In a two-jaw gripper a centre lever makes the jaws move together. Between the lever and each jaw runs a link with a bought ball joint at each end; this is the piece between the joints.

The ball centres must be 340.7 apart, and the fitter needs a little adjustment to centre the jaws. Each joint has a female M10 × 1.25 thread, 20 deep, in a shank that ends 43 from the ball's centre, and is locked by a thin nut.

The link is pushed as well as pulled, with up to 1,180 N when one jaw is blocked. It hangs just above the cartons. 600 a year.

Between the two shanks lie 340.7 - 2 × 43 = 254.7 mm. I let the rod enter each joint by 17, so it is 288.7 long. That is 1.7 diameters of thread, and 3 mm of depth stay free at each end for adjustment.

Pushing is the harder case, since a slender rod can buckle. A ø10 steel rod, pinned at 340.7, buckles at about 8 kN, roughly seven times the load. So plain 10 mm rod is enough, and M10 can be cut straight onto it without turning the shank down.

Stainless 304 rod needs no coating that could flake onto the cartons. The piece is cut to length, its ends are chamfered by 0.5, and both are threaded M10 × 1.25 over 30 mm: 17 in the joint, 3 for adjustment, 5 for the thin nut and 5 to back it off.

CAD program (CadQuery, mm):

```python
"""Link rod."""

import math
import cadquery as cq

LEVER_R = 190
LEVER_OPEN = 40
LINK_X = 170
LINK_Y = 462


def polar(r, angle, centre=(0, 0)):
    return (centre[0] + r * math.cos(math.radians(angle)), centre[1] + r * math.sin(math.radians(angle)))


EYE_REACH = 43
EYE_THREAD = 17
LEVER_END = polar(LEVER_R, LEVER_OPEN)
LINK = math.dist(LEVER_END, (LINK_X, LINK_Y))
LINK_ROD = LINK - 2 * (EYE_REACH - EYE_THREAD)

result = cq.Workplane("XY").circle(10 / 2).extrude(LINK_ROD).faces("<Z or >Z").chamfer(0.5)
```
